Two long rails form the sides of a frame that lifts and tilts solar modules. One design must serve front and rear, with the rear rail turned end for end to make the front one.

From the rail's middle, in mm:
- A 450 wide centre plate lies on top, held by five M6 screws at a pitch of 102.
- Four cross rails meet the inner side at ±695 and ±885, 20 above mid-height, each held by an M8 screw through this rail.
- Two sliding bushes, 28 in diameter, pass through at -745 and +835, at mid-height.
- Twelve lamps hang below at a pitch of 190, the outermost at ±1,045. Other fittings may move along the rail.
- The two rails share 90 kg of frame and a 50 kg module.
- 120 pieces a year.

With so many fittings along it, some of them movable, a slotted aluminium profile saves nearly all the drilling. I saw it from 40 × 80 profile in 6063-T6, 2,310 mm long, which takes in the outermost lamps. It stands with its 80 mm side upright, because each end overhangs the centre plate by 930 mm and the load bends it downward when level.

Only six holes remain, drilled in a jig. The four for the cross rails are 8.1 mm and lie in the upper slot. As the slot is 8.2 mm wide, the drill passes without cutting its lips, and an M8 screw still fits.

The two for the bushes are 29 mm, leaving 0.5 mm all round so that the bushes line up with their rods and not with this hole. They sit between the mouths of the two slots, 1.4 mm from each, and break into the wider part of the slots behind. The bushes must therefore be fastened to something that spans the slots.

CAD program (FreeCAD, mm):

```python
"""Main rail, drawn along z from its middle, with its top toward +y. The front rail is the rear one turned end for end."""

import FreeCAD as App
import Part
from FreeCAD import Vector

X, Z = Vector(1, 0, 0), Vector(0, 0, 1)
SIDES = (-1, 1)
CORNERS = [(sx, sy) for sx in SIDES for sy in SIDES]


def square_points(x, y):
    return [(sx * x, sy * y) for sx, sy in CORNERS]


PROFILE, SLOT_W, SLOT_LIP, SLOT_DEPTH, SLOT_ROOM, CORE_D = 40, 8.2, 4, 12.5, 20, 6.8  # 40 series, slot 8
FRAME_L = 2310
LEVER_X, CROSS_DX = 790, 95
CROSS_X = [sx * LEVER_X + s * CROSS_DX for sx, s in CORNERS]
ROD_DX = 45
BUSHING_D = 28


def bores(d, places):
    """Holes that go through the rail along x, at each (y, z)."""
    return [Part.makeCylinder(d / 2, PROFILE, Vector(-PROFILE / 2, y, z), X) for y, z in places]


def outline(points):
    """A closed outline."""
    corners = [Vector(x, y, 0) for x, y in points]
    return Part.Face(Part.makePolygon(corners + corners[:1]))


def slot_section():
    """A T-slot that opens toward -y at y = 0."""
    half = [(SLOT_W / 2, 0), (SLOT_W / 2, SLOT_LIP), (SLOT_ROOM / 2, SLOT_LIP), (SLOT_ROOM / 2, SLOT_DEPTH - 5), (SLOT_ROOM / 2 - 5, SLOT_DEPTH)]
    return outline(half + [(-x, y) for x, y in half[::-1]])


def profile_section():
    """Slot profile, 40 wide and two cells of 40 high, with its outer corners still sharp."""
    half, slot = PROFILE / 2, slot_section()
    middles = [-half, half]
    places = [(0, -PROFILE, 0), (0, PROFILE, 180)] + [(s * half, y, s * 90) for s in SIDES for y in middles]
    cuts = [slot.rotated(Vector(0, 0, 0), Z, angle).translated(Vector(x, y, 0)) for x, y, angle in places]
    cuts += [Part.Face(Part.Wire(Part.makeCircle(CORE_D / 2, Vector(0, y, 0)))) for y in middles]
    cuts += [Part.makePlane(5, 5, Vector(x - 2.5, y - 2.5, 0)) for x, y in square_points(half - 5, PROFILE - 5)]
    side = [(4, -13), (10, -7), (17, -7), (17, 7), (10, 7), (4, 13)]
    cuts.append(outline(side + [(-x, -y) for x, y in side]))
    return Part.makePlane(PROFILE, PROFILE * 2, Vector(-half, -PROFILE, 0)).cut(cuts).Faces[0]


rail = profile_section().translated(Vector(0, 0, -FRAME_L / 2)).extrude(Vector(0, 0, FRAME_L))

# Round the four long outer corners
corner_edges = [
    e for e in rail.Edges
    if abs(abs(e.CenterOfMass.x) - PROFILE / 2) < 0.01
    and abs(abs(e.CenterOfMass.y) - PROFILE) < 0.01
    and abs(e.CenterOfMass.z) < 0.01
]
rail = rail.makeFillet(2, corner_edges)

rail = rail.cut(
    bores(SLOT_W - 0.1, [(PROFILE / 2, x) for x in CROSS_X])
    + bores(BUSHING_D + 1, [(0, s * LEVER_X + ROD_DX) for s in SIDES])
)

result = rail
Part.show(result)
```
